A camera on an underwater robot must lean 10° toward the bow, while its deck is flat. Taking the deck's face as zero, with x forward and y across, the centre of the camera's 66 mm foot lies 12 mm up. The foot has four M4 threads on a 44 mm circle, at 45° to x, and 3 mm pins at x ±21, y 9 in its own plane; a 16 mm plug leaves its centre. The 10 mm deck has holes for M4 × 16 screws from behind at y ±26, 3 mm pins 10.5 mm ahead of them, and a 24 mm plug hole set 3 mm aft. Rock may push the camera sideways with 200 N, 89 mm above its foot. Six a year, in slightly acid water.

At six a year, a wedge with holes in two directions is cheapest printed, and PA12 doesn't corrode in acid water. The pin holes are drilled afterwards for a true fit.

It is a 66 mm disc, as wide as the camera's foot, cut off at 10°: 6 mm thick at the front and 18 mm at the back. A 24 mm hole along the camera's axis passes the plug.

The camera goes on first, from below. Its four screws grip 4 mm of nylon, and their heads sink into 8 mm counterbores, so the underside lies flat on the deck.

The deck's two screws go into metal inserts. A sideways push of 200 N at 101 mm above the deck tips the seat about its edge, and pulls the far screw, 59 mm away, with up to 200 × 101 / 59 = 342 N, to be proved on a sample. Both camera pins lie to one side, so it fits one way only.

CAD program (build123d, mm):

```python
"""Deck seat."""

import math
from collections import namedtuple
from build123d import *

POCKET_R = 10  # corner radius of a patch, unless another is given
PIN_D = 3
PIN_L = 10
PLUG_HOLE = 24
HEAD_D = 66
HEAD_CIRCLE = 44
SEAT_SCREW, SEAT_GRIP, SEAT_PIN, HEAD_PIN = 26, 4, 10.5, (21, 9)
SEAT_SLOT = (20, 9)
DECK_SEAT = (12, 10)
BARREL_Z = (12, 22)
CLEAR = {2: 2.4, 3: 3.4, 4: 4.5, 5: 5.5}
HEAD_SIZE = {2: 3.8, 3: 5.5, 4: 7, 5: 8.5}  # ISO 4762
INSERT_L = {3: 5, 4: 8}
DRILL_POINT = 118
SIGNS = (1, -1)
FAR = 400  # well beyond the part
OVER = Rot(180, 0, 0)  # turns a piece upside down
Bore = namedtuple("Bore", "at d depth along tap tap_depth through", defaults=((0, 0, -1), 0, 0, False))


def polar(r, degrees):
    return r * math.cos(math.radians(degrees)), r * math.sin(math.radians(degrees))


def ring_of(r, count, first=0, about=(0, 0)):
    """Evenly spaced points on a circle."""
    return [(about[0] + x, about[1] + y) for x, y in (polar(r, first + 360 * k / count) for k in range(count))]


def patch(x0, x1, y0, y1, r=POCKET_R):
    """A rectangle between these edges, with round corners."""
    with BuildSketch() as sketch:
        with Locations(((x0 + x1) / 2, (y0 + y1) / 2)):
            RectangleRounded(abs(x1 - x0), abs(y1 - y0), r) if r else Rectangle(abs(x1 - x0), abs(y1 - y0))
    return sketch.sketch


def pin_hole(at, along=(0, 0, -1)):
    """Half of a spring pin goes in here."""
    return Bore(at, PIN_D, PIN_L / 2 + 1, along)


def drilled(holes):
    """The solids that drills and taps take away."""
    tools = []
    for hole in holes:
        r = (hole.tap or hole.d) / 2
        points = [(0, 0), (r, 0), (r, hole.depth), (0, hole.depth)]
        if not hole.through:
            point = hole.d / 2 / math.tan(math.radians(DRILL_POINT / 2))
            step = [(r, hole.tap_depth), (hole.d / 2, hole.tap_depth)] if hole.tap else []
            points = [(0, 0), (r, 0), *step, (hole.d / 2, hole.depth), (0, hole.depth + point)]
        section = Face(Wire.make_polygon([(x, 0, z) for x, z in points]))
        tools.append(Plane(hole.at, z_dir=hole.along) * Solid.revolve(section, 360, Axis.Z))
    return tools


def rod(d, z0, z1, x=0, y=0):
    return Pos(x, y, z0) * Solid.make_cylinder(d / 2, z1 - z0)


def insert_hole(size):
    """Room for a heat-set insert and its screw's tip, down from z = 0."""
    return rod(size + 1, -INSERT_L[size] - 2.5, 0)


def sunk_hole(size, grip, length=FAR):
    """A screw's way up through grip to z = 0, with room for its head and the key below."""
    return [rod(CLEAR[size], -grip, 1), rod(HEAD_SIZE[size] + 1, -grip - length, -grip)]


def seat_pins(about=(0, 0), across=False):
    return [(about[0] + s * SEAT_SCREW, about[1] - SEAT_PIN) if across else (about[0] + SEAT_PIN, about[1] + s * SEAT_SCREW) for s in SIGNS]


def head_pins(about=(0, 0), hand=1):
    """They lie to one side, so that a head goes on one way only."""
    return [(about[0] + s * HEAD_PIN[0], about[1] + hand * HEAD_PIN[1]) for s in SIGNS]


def seat_screws(about=(0, 0), across=False):
    return ring_of(SEAT_SCREW, 2, 0 if across else 90, about)


def head_screws(about=(0, 0)):
    return ring_of(HEAD_CIRCLE / 2, 4, 45, about)


def seat_top(size):
    return Pos(0, 0, size[0]) * Rot(0, size[1], 0)


def seat_holes(size, across=False):
    """For the pins of the head above and of the plate below."""
    top = seat_top(size)
    down = tuple((top * Pos(0, 0, -1)).position - top.position)
    return [*(pin_hole(tuple((top * Pos(x, y)).position), down) for x, y in head_pins()), *(pin_hole((x, y, 0), (0, 0, 1)) for x, y in seat_pins(across=across))]


size = DECK_SEAT
across = False

top = seat_top(size)
with BuildPart() as block:
    add(rod(HEAD_D, 0, 2 * size[0]))
    split(bisect_by=Plane(top), keep=Keep.BOTTOM)
    add(top * rod(PLUG_HOLE, -FAR, 1), mode=Mode.SUBTRACT)
    if size[0] > BARREL_Z[1]:  # the plug's sleeve lies within the seat, and two fingers reach it through the plate
        wide, roof = SEAT_SLOT
        extrude(top * (Plane.YZ * patch(-wide / 2, wide / 2, -HEAD_D, -roof, 4)), HEAD_D, both=True, mode=Mode.SUBTRACT)
    add([top * Pos(x, y) * hole for x, y in head_screws() for hole in sunk_hole(4, SEAT_GRIP)], mode=Mode.SUBTRACT)
    add([Pos(x, y) * OVER * insert_hole(4) for x, y in seat_screws(across=across)], mode=Mode.SUBTRACT)
    add(drilled(seat_holes(size, across)), mode=Mode.SUBTRACT)

result = block.part
```
